Design the gear that steers a truck's drive unit, turning with it 90 degrees each way. It sits on the unit's 270 mm flange, round a neck of 208 mm diameter. The flange has eight M8 threads on a 236 mm circle, the first at 22.5 degrees. A slewing bearing's inner ring, 260 mm outside, lies 20 mm above the flange and is clamped by the same screws. The bearing's fixed outer ring, 330 mm across, starts 4 mm higher. The driving pinion has 22 teeth of module 3 and is 22 mm wide; its axis is 198 mm from the steering axis. The torque about that axis is 200 N m, with peaks of 500, and the pair should have 0.4 mm of backlash. Sixty a year, greased, in a dusty hall.

The centre distance sets the teeth: 2 × 198 / 3 - 22 = 110, a 5:1 ratio on a 330 mm pitch circle. The gear fills the 20 mm between flange and bearing, so the eight screws clamp bearing, gear and flange in one stack.

At the 500 N m peak the teeth carry 500 / 0.165 = 3.0 kN. Over 20 mm of width at module 3, that is about 110 MPa at the tooth root, which C45 bears without hardening.

The bore is 208.1 mm, so the neck centres the gear. A 1 mm chamfer on its lower edge leads it on. Each tooth is 0.2 mm thin, half of the pair's backlash.

Steering uses only about half of the teeth. The holes repeat every 45 degrees, so a worn gear can be turned by 180 degrees and used again.

A sawn ring is turned, drilled and hobbed, then blackened.

The model, in CadQuery:

```python
"""Ring gear."""

import math
import cadquery as cq


def polar(radius, degrees):
    return radius * math.cos(math.radians(degrees)), radius * math.sin(math.radians(degrees))


def ring(diameter, count, first=0):
    return [polar(diameter / 2, first + 360 * k / count) for k in range(count)]


CLEAR = {3: 3.4, 4: 4.5, 5: 5.5, 6: 6.6, 8: 9, 10: 11, 12: 13.5, 16: 17.5, 20: 22}
NECK_D = 208
MODULE = 3
RING_TEETH = 110
RING_W = 20
BACKLASH = 0.4
RING_SCREWS = ring(236, 8, 22.5)


def gear_section(teeth):
    """Involute teeth of 20 degrees, the first on the u axis."""
    pitch = MODULE * teeth / 2
    base, root, tip = pitch * math.cos(math.radians(20)), pitch - 1.25 * MODULE, pitch + MODULE
    middle = (root + tip) / 2

    def involute(r):
        return math.degrees(math.sqrt((r / base) ** 2 - 1) - math.acos(base / r))

    def half(r):
        return math.degrees((math.pi * MODULE - BACKLASH) / 4 / pitch) + involute(pitch) - involute(r)

    def spot(k, r, s):
        return polar(r, 360 * k / teeth + s * half(r))

    section = cq.Workplane("XY").moveTo(*spot(0, root, -1))
    for k in range(teeth):
        section = (
            section.threePointArc(spot(k, middle, -1), spot(k, tip, -1))
            .lineTo(*spot(k, tip, 1))
            .threePointArc(spot(k, middle, 1), spot(k, root, 1))
        )
        if k < teeth - 1:
            section = section.lineTo(*spot(k + 1, root, -1))
    return section.close()


result = (
    gear_section(RING_TEETH)
    .pushPoints([(0, 0)])
    .circle((NECK_D + 0.1) / 2)
    .pushPoints(RING_SCREWS)
    .circle(CLEAR[8] / 2)
    .extrude(RING_W)
    .edges(cq.selectors.NearestToPointSelector((0, 0, 0)))
    .chamfer(1)
)
```
